- Cross piece in the base frame of a hospital transport robot. It carries one of the two screw jacks that raise the load.
- Datum: the robot's centreline, heights from the floor.
- It joins two lengthwise rails, 40 mm square. Their inner faces are 135 mm either side of the centreline; they reach from 157 to 197 mm high.
- A flat deck lies on top at 197 mm.
- The jack hangs from a steel pad, 50 × 110 × 8 mm, whose top is at 157 mm and whose long side runs across the robot.
- The jack's 20 mm rod rises vertically through the piece on the centreline and strokes 40 mm.
- Load: 2,500 N downward through the pad.
- Indoors, wiped and occasionally damp. 300 a year.

The piece is a short beam with a hole at its most loaded point. I saw it from 40 × 40 × 2 mm S235 square tube, 270 mm long: it fills the gap between the rails and lies flush with them, so deck and pad both find a flat face.

The rod's hole is 24 mm through both walls, leaving 2 mm all round for welding error.

Taken as simply supported, the beam sees 2,500 × 270 / 4 = 169 N m. The holed section keeps about 1,750 mm³, so the stress is about 96 MPa against a yield of 235. That ignores the help of the pad, so a thicker wall isn't needed.

Both ends are welded shut. The rod's hole lets the hot air out, so no separate vent is drilled. Powder coat follows welding.

The model, in CadQuery:

```python
"""Jack member."""

import cadquery as cq

TUBE, TUBE_WALL, TUBE_R = 40, 2, 4
RAIL_Y = 155
ROD_WAY = 24


def box_tube(size, wall, radius, length):
    """Square tube along x, about its middle."""
    bore = size - 2 * wall
    inner = cq.Workplane("XY").box(length, bore, bore).edges("|X").fillet(radius - wall)
    return cq.Workplane("XY").box(length, size, size).edges("|X").fillet(radius).cut(inner)


CROSS_L = 2 * RAIL_Y - TUBE

rod_way = cq.Workplane("XY").circle(ROD_WAY / 2).extrude(TUBE, both=True)
member = box_tube(TUBE, TUBE_WALL, TUBE_R, CROSS_L).cut(rod_way)

result = member
```
